- Driven belt pulley for the first joint of a robot arm, turning at up to 3750 rpm with 1.12 N m peak.
- Datum: the lower face of a 35 mm bore ball bearing. Its inner ring measures 38.8 mm across and must be clamped by this part.
- The shaft above ends in a 33.98 mm spigot that reaches 3.8 mm below the datum. It has four M3 threads on a 28 mm circle and a 21 mm bore.
- The belt is HTD 5M, 9 mm wide. Its tooth band lies 7.5 to 17.5 mm below the datum.
- The motor's pulley has 24 teeth and one flange, on the side nearer the datum. The joint needs a 1.5:1 reduction.
- A cable tube of 20.2 mm outside diameter passes through the middle and doesn't spin with the shaft.
- A fixed grommet begins 24.5 mm below the datum.
- Quantity: 500 a year.

A 1.5:1 reduction from 24 teeth gives 36. The pitch radius is 28.6 mm, so 1.12 N m pulls the belt with only 39 N.

I turn the pulley from 7075-T6, mill the teeth, drill the screw holes in a jig and anodise it. It has one flange, on the lower side. The motor pulley's flange guards the belt's other edge.

The hub rises to the bearing as a 38.4 mm shoulder, which stays on the inner ring. A 34 mm socket, 4 mm deep, centres the pulley on the shaft's spigot. The spigot is only 3.8 mm long, so a 0.2 mm gap remains and the four M3 screws clamp the bearing ring, not the spigot's end.

The screw heads sit in a recess 35 mm across and 3.5 mm deep. The 21 mm bore leaves 0.4 mm round the cable tube.

The model, in FreeCAD:

```python
"""Base pulley. z = 0 is its lower face, 18.5 mm below the datum, and z points up to the bearing.
J1_SEAT is the datum's height over the robot's mounting face."""

import math
import FreeCAD as App
import Part
from FreeCAD import Vector

LEAD = 0.5  # lead-in chamfers
CLEARANCE = {3: 3.4, 4: 4.5, 5: 5.5, 6: 6.6, 10: 11}
# HTD 5M
BELT_PITCH, BELT_LINE, BELT_ROOT, BELT_DEPTH = 5, 0.57, 1.6, 2.2
BELT_FLANK, BELT_TIP, BELT_BACK, BELT_FACE = 6, 0.48, 1.7, 10
PULLEY_TEETH, PULLEY_BORE = 36, 21
PULLEY_FLANGE = 1
TEETH_FROM = {1: 7.5, 2: 13.5, 3: 13.5, 4: 5, 5: 4.5, 6: 4.5}  # from the motor's face to its pulley's teeth

ORIGIN, AXIS_Z = Vector(0, 0, 0), Vector(0, 0, 1)


def chamfered(profile):
    """The corners (r, z) of a turned section; a third number chamfers that corner."""
    corners = []
    for before, corner, after in zip(profile[-1:] + profile[:-1], profile, profile[1:] + profile[:1]):
        here = Vector(corner[0], 0, corner[1])
        if len(corner) == 2:
            corners.append(here)
            continue
        for other in (before, after):
            way = Vector(other[0], 0, other[1]) - here
            way.normalize()
            corners.append(here + way * corner[2])
    return corners


def half_section(profile):
    points = chamfered(profile)
    return Part.Face(Part.makePolygon(points + points[:1]))


J1_SEAT = 57

rim = PULLEY_TEETH * BELT_PITCH / math.tau - BELT_LINE
flange = rim + BELT_BACK + 0.3
top = PULLEY_FLANGE + BELT_FACE


def groove_flank():
    """One side of the groove that lies on +x: its bottom, and where the root's round, the flank and the tip's round end.
    The middle of the tip's round comes before its end."""
    angle = math.radians(BELT_FLANK)
    along = Vector(math.cos(angle), math.sin(angle), 0)
    across, bottom = Vector(-along.y, along.x, 0), Vector(rim - BELT_DEPTH, 0, 0)
    root = bottom + Vector(BELT_ROOT, 0, 0) + across * BELT_ROOT
    near, reach = root + across * BELT_TIP, rim - BELT_TIP + 0.01
    run = math.sqrt(reach ** 2 - near.dot(across) ** 2) - near.dot(along)
    centre = near + along * run
    middle = centre * (1 / reach) - across
    middle.normalize()
    return bottom, root, root + along * run, centre + middle * BELT_TIP, centre * (1 + BELT_TIP / reach)


def groove_section():
    bottom, *upper = groove_flank()
    root, flank, middle, tip = upper
    low_root, low_flank, low_middle, low_tip = [Vector(p.x, -p.y, 0) for p in upper]
    outside = Vector(rim + 2, 0, 0)
    curves = [
        Part.LineSegment(root, flank),
        Part.Arc(flank, middle, tip),
        Part.LineSegment(tip, outside),
        Part.LineSegment(outside, low_tip),
        Part.Arc(low_tip, low_middle, low_flank),
        Part.LineSegment(low_flank, low_root),
        Part.Arc(low_root, bottom, root),
    ]
    return Part.Face(Part.Wire([curve.toShape() for curve in curves]))


J1_SHOULDER = 19.2  # bears on the bearing's inner ring only
J1_SPIGOT = 17
BASE_PULLEY_Z = J1_SEAT - TEETH_FROM[1] - BELT_FACE - PULLEY_FLANGE
BASE_PULLEY_HEIGHT, BASE_PULLEY_PILOT, BASE_PULLEY_SINK, BASE_PULLEY_CIRCLE = J1_SEAT - BASE_PULLEY_Z, 4, 3.5, 28
BASE_PULLEY_SECTION = [
    (PULLEY_BORE / 2, BASE_PULLEY_SINK),
    (17.5, BASE_PULLEY_SINK),
    (17.5, 0, 0.3),
    (flange, 0),
    (flange, PULLEY_FLANGE),
    (rim, PULLEY_FLANGE),
    (rim, top),
    (J1_SHOULDER, top),
    (J1_SHOULDER, BASE_PULLEY_HEIGHT),
    (J1_SPIGOT, BASE_PULLEY_HEIGHT, LEAD),
    (J1_SPIGOT, BASE_PULLEY_HEIGHT - BASE_PULLEY_PILOT),
    (PULLEY_BORE / 2, BASE_PULLEY_HEIGHT - BASE_PULLEY_PILOT),
]

# The section starts in the middle of a groove, so that the seam splits no tooth
half_pitch = 180 / PULLEY_TEETH
body = half_section(BASE_PULLEY_SECTION).rotated(ORIGIN, AXIS_Z, half_pitch).revolve(ORIGIN, AXIS_Z, 360)

groove = groove_section().extrude(Vector(0, 0, BELT_FACE)).translated(Vector(0, 0, PULLEY_FLANGE))
grooves = [groove.rotated(ORIGIN, AXIS_Z, half_pitch + 360 * k / PULLEY_TEETH) for k in range(PULLEY_TEETH)]
body = body.cut(grooves).removeSplitter()

screw_depth = BASE_PULLEY_HEIGHT - BASE_PULLEY_PILOT - BASE_PULLEY_SINK + 0.3
screw = Part.makeCylinder(CLEARANCE[3] / 2, screw_depth, Vector(BASE_PULLEY_CIRCLE / 2, 0, BASE_PULLEY_SINK))
screws = [screw.rotated(ORIGIN, AXIS_Z, 90 * k) for k in range(4)]

result = body.cut(screws)
Part.show(result)
```
